- Closes the top of a PVC valve body for good, seals and guides the rod, and stops the travel at both ends.
- Datum: the body's top face, on the rod's axis.
- Body: a spigot 92 × 16 mm with a shoulder 6.75 mm down. Its mouth, 86 × 7.8 mm and 11.25 mm deep, has flat walls that water pressure pushes apart, and round channels 12 mm wide at its ends.
- Rod: 6 mm, sliding 86 mm, with three O-rings of 5.8 × 1.9 mm. A retainer 11 mm across and 3.3 mm high goes in below them.
- Paddle: its rounded top edge, 4.5 mm thick, must stop 7.5 mm below the datum. The rod's flat root, 11.8 mm wide there, passes through.
- Handle: its 14 mm boss must stop 13.5 mm above the datum.
- 2.07 bar, 4.14 bar in test; 285 N upward from the hand.
- 50,000 a year.

Solvent cement makes a permanent joint between PVC parts, so the cap is injection-moulded PVC.

A skirt 6.5 mm deep fits round the spigot with 0.1 mm for cement. It ends 0.25 mm above the shoulder, so the lid seats first. Its roughly 1,400 mm² alone would carry the hand's pull and the water's 150 N at about 0.3 MPa.

Pressure spreading the body's walls is the harder load. Two tongues, 84 × 7.6 mm overall, are cemented between those walls and tie them together. A round groove along their tip leaves thin lips that give with the walls, so the cement is less likely to peel. The groove's crown, 7.5 mm down, stops the paddle. The gap between the tongues starts at 12 mm and widens downward, which clears the rod's root.

One stepped pin moulds the whole bore: the retainer's seat, a 9.05 mm gland that squeezes the O-rings by about 20%, and a 6.2 mm guide hole. The neck round it ends 13.5 mm up, as the handle's stop.

The model, in CadQuery:

```python
"""Cap."""

from math import radians, tan
import cadquery as cq

DRAFT = 1
CORE_DRAFT = 0.5
EDGE_R = 0.8
SPIGOT_W, SPIGOT_T = 92, 16  # the sleeve's top, cemented between the cap's skirt and tongues
PLAY = 0.25  # between the retainer and the body's top face
GLUE_GAP = 0.1
LID_W, LID_T, LID_H = 99, 21, 4.5
SKIRT_W, SKIRT_T, SKIRT_H = 97.5, 20, 6.5
NECK_D, NECK_H = 16, 9
TONGUE_W, TONGUE_T, TONGUE_H = 84, 7.6, 7.5  # two solid tongues tie the sleeve's faces together and stop the paddle
TONGUE_GAP, GAP_SLOPE = 12, 5  # between them, for the rod
GROOVE_W, GROOVE_H = 5.3, 3.5  # in their tip; its thin lips keep the cement from peeling
GLAND_D, GLAND_L = 9.05, 7.5  # JIS B 2406, 2.5 for each O-ring; squeezes them by just under 20 %
ROD_HOLE = 6.2  # in neck and retainer, which guide the rod
RETAINER_D, RETAINER_H, RETAINER_GRIP = 11, 3.3, 0.09
GLAND_Z = RETAINER_H + PLAY


def lean(depth, angle=DRAFT):
    return depth * tan(radians(angle))


def rounded(width, thickness, radius):
    return cq.Sketch().rect(width, thickness).vertices().fillet(radius)


top = LID_H + NECK_H
neck = cq.Workplane("XY", origin=(0, 0, LID_H)).circle(NECK_D / 2).extrude(NECK_H, taper=DRAFT)
cap = (
    cq.Workplane("XY")
    .placeSketch(rounded(LID_W, LID_T, 1))
    .extrude(LID_H, taper=DRAFT)
    .union(neck)
    .faces("|Z").faces("not <Z").edges().fillet(0.5)
)

# skirt round the sleeve's spigot
skirt = (
    cq.Workplane("XY")
    .placeSketch(rounded(SKIRT_W, SKIRT_T, 1.5))
    .extrude(SKIRT_H, taper=DRAFT)
    .faces(">Z").edges().fillet(EDGE_R)
    .rotate((0, 0, 0), (1, 0, 0), 180)
)
flare = GLUE_GAP + lean(SKIRT_H)
spigot = (
    cq.Workplane("XY", origin=(0, 0, -SKIRT_H))
    .placeSketch(rounded(SPIGOT_W + 2 * flare, SPIGOT_T + 2 * flare, 1 + flare))
    .extrude(SKIRT_H, taper=DRAFT)
)
cap = cap.union(skirt).cut(spigot)

# tongues that fill the slot's mouth on both sides of the rod, with a round groove along their tip
tongues = (
    cq.Workplane("XY")
    .placeSketch(rounded(TONGUE_W, TONGUE_T, 0.5))
    .extrude(TONGUE_H + GROOVE_H, taper=CORE_DRAFT)
    .rotate((0, 0, 0), (1, 0, 0), 180)
)
groove = (
    cq.Workplane("YZ")
    .center(0, -TONGUE_H - 1.5 * GROOVE_H)
    .slot2D(3 * GROOVE_H, GROOVE_W, 90)
    .extrude(TONGUE_W / 2, both=True)
)
tip = TONGUE_H + GROOVE_H
half_gap = TONGUE_GAP / 2
half_mouth = half_gap + lean(tip, GAP_SLOPE)
gap = (
    cq.Workplane("XZ")
    .polyline([(-half_mouth, -tip), (half_mouth, -tip), (half_gap, 0), (-half_gap, 0)])
    .close()
    .extrude(TONGUE_T / 2 + 1, both=True)
)
cap = cap.union(tongues.cut(groove).cut(gap))

# retainer's seat, lead-in, gland and rod hole
seat, gland = (RETAINER_D - RETAINER_GRIP) / 2, GLAND_D / 2
roof, ease = GLAND_Z + GLAND_L, lean(GLAND_L / 2, CORE_DRAFT)
bore = (
    cq.Workplane("XZ")
    .polyline([
        (0, 0),
        (seat + lean(GLAND_Z, CORE_DRAFT), 0),
        (seat, GLAND_Z),
        (gland + 0.3, GLAND_Z),
        (gland + ease, GLAND_Z + 0.6),
        (gland - ease, roof),
        (ROD_HOLE / 2 + lean(top - roof, CORE_DRAFT), roof),
        (ROD_HOLE / 2, top),
        (0, top),
    ])
    .close()
    .revolve(360, (0, 0, 0), (0, 1, 0))
)

result = cap.cut(bore)
```
